A small airboat's engine stands on rubber buffers above four legs. This part joins buffers and legs. Datum: centre of the leg pattern, at the level where the buffers stand; x across, y aft.

- Legs: flat faces outside the part, leaning inward 15 degrees toward the top, 102 mm from the centreline at 20 mm below datum. Each takes two M5 screws there, 18 mm apart, centred on y = ±85.
- Buffers: M6 studs at x = ±46, y = -63 and 55.
- Throttle bracket: 4 mm rivets at (-1, 137) and (55, 137).
- Lead clips: M4 at (83, 135) and (-25, 96). A lead passes through a 12 mm grommet hole at (-76, 62).
- Load: 45 N of weight, and 46 N of thrust forward, 93 mm above datum.
- Spilt fuel must not collect.
- Five a year.

Two sloping leg faces and a level top suggest one folded sheet: 2 mm aluminium 5052, laser-cut with every hole in the flat, then bent twice. The top is 187 mm wide and 258 mm long. Each side flange folds down 75 degrees, so it lies flat on the leaning legs, and its 30 mm depth takes the M5 pairs and stiffens the long edges.

The worst buffer carries a quarter of the weight, 11 N, plus 46 x 93 / 118 / 2 = 18 N from the thrust. At 48 mm from the fold that is 1,400 N mm. Over a 50 mm strip, 2 mm thick, it gives about 42 MPa against 193 MPa yield.

A 90 x 75 mm window with 15 mm corners lets spilt fuel fall through. It leaves at least 20 mm of sheet between its edge and the buffer holes.

The model, in CadQuery:

```python
"""Engine bed. Its origin is on the sheet's underside, 2 mm below the brief's datum; x points to port, y aft, z up.
The constants give places on the boat: y from its nose, z from the mud under it."""

import math
import cadquery as cq

SIDES = (1, -1)
THIN, THICK = 2, 3  # the two aluminium sheets
CLEAR = {3: 3.4, 4: 4.5, 5: 5.5, 6: 6.6}  # clearance holes
RIVET_HOLE = 4.1


def sin(degrees):
    return math.sin(math.radians(degrees))


def cos(degrees):
    return math.cos(math.radians(degrees))


def tan(degrees):
    return math.tan(math.radians(degrees))


KEEL = 42  # the hull floats this far over the mud when the ground wheel just touches it
HULL_TOP = KEEL + 104
PLATE_T = 6
DECK = HULL_TOP + PLATE_T
STAND_Y = 1028
SLEEPER_T = 6
BASE = DECK + SLEEPER_T
LEAN = 15
HEEL_X = 147
LEG_SPAN = 85
LEG_BOLTS_HIGH = [(-9, 162), (9, 162)]
BED_TOP, BED_Y, BED_DROP = 334, (918, 1176), 30
BED_SCREWS = [(s * LEG_SPAN + y, z) for s in SIDES for y, z in LEG_BOLTS_HIGH]  # along and up the leaning legs
ENGINE_Y = 1005
ENGINE_FEET = [(s * 46, y) for y in (-40, 78) for s in SIDES]
ISOLATORS = [(x, ENGINE_Y + y) for x, y in ENGINE_FEET]
THROTTLE_Y = 1150
THROTTLE_X = 30
BRACKET_X = (THROTTLE_X - 45, THROTTLE_X + 39)
BRACKET_RIVETS = [(x, THROTTLE_Y + 15) for x in (BRACKET_X[0] + 14, BRACKET_X[1] - 14)]
BED_CLIPS = [(83, 1163), (-25, 1124)]
BED_GROMMET, GROMMET_HOLE = (-76, 1090), 12

half = HEEL_X - (BED_TOP - BASE) * tan(LEAN) - THICK / cos(LEAN) - 2 * THIN * tan((90 - LEAN) / 2)
front, back = (y - STAND_Y for y in BED_Y)
bend = 90 - LEAN


def on_bend(radius, angle, drop=0):
    """A point of the flange's section: this far round the bend, then straight down the flange."""
    return (
        half + radius * sin(angle) + drop * cos(angle),
        -THIN + radius * cos(angle) - drop * sin(angle),
    )


def on_bed(places):
    """Places on the boat, seen from the bed's origin."""
    return [(x, y - STAND_Y) for x, y in places]


leg_face = cq.Plane(
    origin=(HEEL_X, 0, BASE - (BED_TOP - THIN)),
    xDir=(0, 1, 0),
    normal=(cos(LEAN), 0, sin(LEAN)),
)
fuel_drain = (
    cq.Workplane("XY", origin=(0, -2.5, -1))
    .box(90, 75, THIN + 2, centered=(True, True, False))
    .edges("|Z")
    .fillet(15)
)

bed = (
    # the port half of the bent sheet
    cq.Workplane("XZ", origin=(0, front, 0))
    .moveTo(0, 0)
    .lineTo(half, 0)
    .threePointArc(on_bend(THIN, bend / 2), on_bend(THIN, bend))
    .lineTo(*on_bend(THIN, bend, BED_DROP))
    .lineTo(*on_bend(2 * THIN, bend, BED_DROP))
    .lineTo(*on_bend(2 * THIN, bend))
    .threePointArc(on_bend(2 * THIN, bend / 2), (half, THIN))
    .lineTo(0, THIN)
    .close()
    .extrude(front - back)
    # screws into the legs
    .copyWorkplane(cq.Workplane(leg_face))
    .pushPoints(BED_SCREWS)
    .hole(CLEAR[5], 7)
    .mirror("YZ", union=True)
    # holes through the top
    .copyWorkplane(cq.Workplane("XY", origin=(0, 0, THIN)))
    .pushPoints(on_bed(ISOLATORS))
    .hole(CLEAR[6])
    .pushPoints(on_bed(BRACKET_RIVETS))
    .hole(RIVET_HOLE)
    .pushPoints(on_bed(BED_CLIPS))
    .hole(CLEAR[4])
    .pushPoints(on_bed([BED_GROMMET]))
    .hole(GROMMET_HOLE)
    .cut(fuel_drain)  # drains spilt fuel
)

result = bed
```
